Inside a robot's bonded cargo lid, a hard point must spread the lock's pull into the lid. It fills the 10 mm between an outer plastic skin and an inner metal plate, in a pocket of the rigid foam core. From the hinge line and the lid's middle, the lock's bracket is held by two M4 screws at 354 mm, one on the middle and one 28 mm to the left. Nuts 7.9 mm across stand 2 mm up from the plate, and screw ends pass them. The lid's rear wall begins at 383 mm; inside, a 3 mm radius joins it to the skin's top, from about 379.7 mm on. When someone pulls on the locked lid, the lock holds it with 240 N at 323 mm. Sixty lids are built a year.

The pull acts some 30 mm ahead of the screws, so it both tugs and tilts. What counts is bonded area, and length towards the hinge.

I cut a block of 10 mm ABS, which bonds well to plastic and metal alike. It is 72 mm wide, centred between the two screws, and runs from 325 to 379 mm. That leaves 4 mm to the rear wall, but only 0.7 mm to the radius above it. The nuts let the block shift by 1 mm, which lifts its upper edge by under 0.1 mm, and the adhesive takes that up. Over 72 × 54 mm, the pull of 240 N gives about 0.06 MPa and its tilt another 0.2 MPa, a low stress for a structural adhesive.

Two 10 mm holes go right through. They clear the nuts by 1 mm all round and leave room for the screw ends. The front corners are rounded to 4 mm to match a routed or cut pocket in the foam. A flat outline with two holes is simply cut from sheet.

The model, in build123d:

```python
"""Striker insert."""

from functools import cache
from build123d import *

WALL = 3
LID_W, LID_END, LID_EDGE_R, LID_CORNER_R = 374, 386, 6, 9
DISPLAY_W, DISPLAY_H, DISPLAY_Y = 170, 76, 250
GLASS_LAP = 5
CORE_T = 10
LID_PLATE_T = 1.5
LID_UNDER = LID_EDGE_R - WALL - CORE_T - LID_PLATE_T
HINGE_X = 110
NOTCH_W = 48
PLATE_NOTCH_END = 20
LEAF_SCREW_X = 7.5
LEAF_SCREW_Y = 42
INSERTS = {"Hinge insert": ((0, 26), (290, 68)), "Striker insert": ((14, 355), (72, 60))}  # hard points in the core: middle and size
LEVER_SCREWS, STRIKER_SCREWS = [(14, 24), (14, 44)], [(0, 354), (28, 354)]
BOTH = (-1, 1)


def hinge_notches(end):
    with BuildSketch() as notches:
        with Locations(*[(s * HINGE_X, end - 20) for s in BOTH]):
            RectangleRounded(NOTCH_W, 40, 4)
    return notches.sketch


LID_PORT = (-30, 32)
LID_PORT_D = 20


def lid_inside(gap):
    with BuildSketch() as outline:
        with Locations((0, (LID_END - LID_EDGE_R) / 2)):
            RectangleRounded(LID_W - 2 * (WALL + gap), LID_END + LID_EDGE_R - 2 * (WALL + gap), LID_CORNER_R - WALL)
        add(hinge_notches(PLATE_NOTCH_END), mode=Mode.SUBTRACT)
    return outline.sketch


def core_layer():
    """What lies between plate and skin, with pockets for nuts and display, and the cable's way."""
    with BuildSketch() as layer:
        add(lid_inside(4))
        with Locations(*LEVER_SCREWS, *STRIKER_SCREWS):
            Circle(5, mode=Mode.SUBTRACT)
        with Locations(*[(s * HINGE_X, LEAF_SCREW_Y) for s in BOTH]):
            SlotCenterToCenter(2 * LEAF_SCREW_X, 10, mode=Mode.SUBTRACT)
        with Locations((0, DISPLAY_Y)):
            RectangleRounded(DISPLAY_W - GLASS_LAP, DISPLAY_H - GLASS_LAP, 4, mode=Mode.SUBTRACT)
        SlotCenterPoint((LID_PORT[0], (LID_PORT[1] + DISPLAY_Y) / 2), LID_PORT, LID_PORT_D + 6, mode=Mode.SUBTRACT)
    return layer.sketch


def core_insert(name):
    middle, size = INSERTS[name]
    with BuildPart() as insert:
        with BuildSketch(Plane.XY.offset(LID_UNDER + LID_PLATE_T)):
            add(core_layer())
            with Locations(middle):
                RectangleRounded(*size, 4, mode=Mode.INTERSECT)
        extrude(amount=CORE_T)
    return insert.part


@cache
def make_striker_insert():
    return core_insert("Striker insert")


result = make_striker_insert()
```
